In a turbomolecular pump, fixed vane rows are stacked in the casing with a ring between each and the next. This ring serves the two lower rows; 3,000 a year. Heights are from the underside of the vane row on which it rests.
- Vane row: two loose half rings, 0.8 mm thick at the rim and 114.8 mm across. They must be held together and clamped flat.
- Part beneath: a Ø115 mm step with its top at 0, and a shoulder round it at −1.3 mm.
- Next vane row: the same rim, underside at 11 mm. The ring after it centres on a Ø115 mm step, 1.3 mm high.
- Casing: 120 mm bore, put on after the stack.
- Rotor blades: Ø110 mm, moving up to 0.2 mm sideways under a shock. Vanes and blades run only about 1 mm apart in height.
- A rubber cord presses on the stack from above. High vacuum.

Each ring sets the height of the next vane row, and errors add up through the stack against gaps of about 1 mm. So it is turned from 6061-T6, with its height gauged: 10.2 mm from the rim below to the top face, which with the 0.8 mm sheet makes the 11 mm step.

A skirt reaches down round the vane row. Its 115.06 mm bore keeps the two halves together and centres the ring on the step beneath with 0.06 mm of play. The skirt ends 0.2 mm above the shoulder, so the cord's force goes through the vane rims and clamps them, on a band 1.2 mm wide: the 1.8 mm top of a step, less a 0.3 mm edge break on each side.

The top repeats the Ø115 mm step, 1.3 mm high, for the next ring. In this way the stack centres itself before the casing is on.

The outside is 119.94 mm, which slides into the casing. The 111.4 mm bore leaves 0.7 mm round the blade tips, more than the rotor can move.

CAD program (build123d, mm):

```python
"""Lower spacer."""

from build123d import *

EDGE = 0.3  # break on turned edges
STACK_D, TIP_ROOM_D = 120, 111.4  # bores round the spacers and the blades
HUB_OUT = 3.5
INLET_ROW, UPPER_ROW, LOWER_ROW = (10, 46, 16, 40), (6, 50, 24, 30), (4, 70, 28, 20)  # height, root, blades, slant
INLET_H, UPPER_PITCH, LOWER_PITCH = (row[0] + 2 * HUB_OUT for row in (INLET_ROW, UPPER_ROW, LOWER_ROW))
SHEET = 0.8
STEP_D, STEP_H = 115, 1.3  # each spacer centres on this step of the one under it


def eased(section, edge=EDGE):
    """The section, which runs anticlockwise, with its square outer corners broken."""
    out = []
    for a, b, c in zip(section[-1:] + section, section, section[1:] + section[:1]):
        u, v = (Vector((q[0] - b[0]) / 2, q[1] - b[1]) for q in (a, c))
        if edge and b[0] and len(b) == len(c) == 2 and v.cross(u).Z > 0.99 * u.length * v.length and min(u.length, v.length) > 2.2 * edge:
            out += [(b[0] + 2 * w.X, b[1] + w.Y) for w in (u.normalized() * edge, v.normalized() * edge)]
        else:
            out.append(b)
    return out


def half_section(section, edge=EDGE):
    """A third number in a point is the radius of an arc that ends there."""
    points = eased(section, edge)
    with BuildSketch() as s:
        with BuildLine():
            for a, b in zip(points, points[1:] + points[:1]):
                ends = (a[0] / 2, a[1]), (b[0] / 2, b[1])
                RadiusArc(*ends, -b[2]) if len(b) == 3 else Line(*ends)
        make_face()
    return s.sketch


def stepped_top(d, top):
    return [(d, top - STEP_H), (STEP_D, top - STEP_H), (STEP_D, top), (TIP_ROOM_D, top)]


def spacer_section(pitch):
    """It bears on the rim of the stator on z = 0, and its skirt keeps the two halves together."""
    return [(STEP_D + 0.06, 0.2 - STEP_H), (STACK_D - 0.06, 0.2 - STEP_H), *stepped_top(STACK_D - 0.06, pitch), (TIP_ROOM_D, SHEET), (STEP_D + 0.06, SHEET)]


section = spacer_section(LOWER_PITCH)
edge = EDGE

with BuildPart() as p:
    revolve(Plane.XZ * half_section(section, edge), Axis.Z)

result = p.part
```
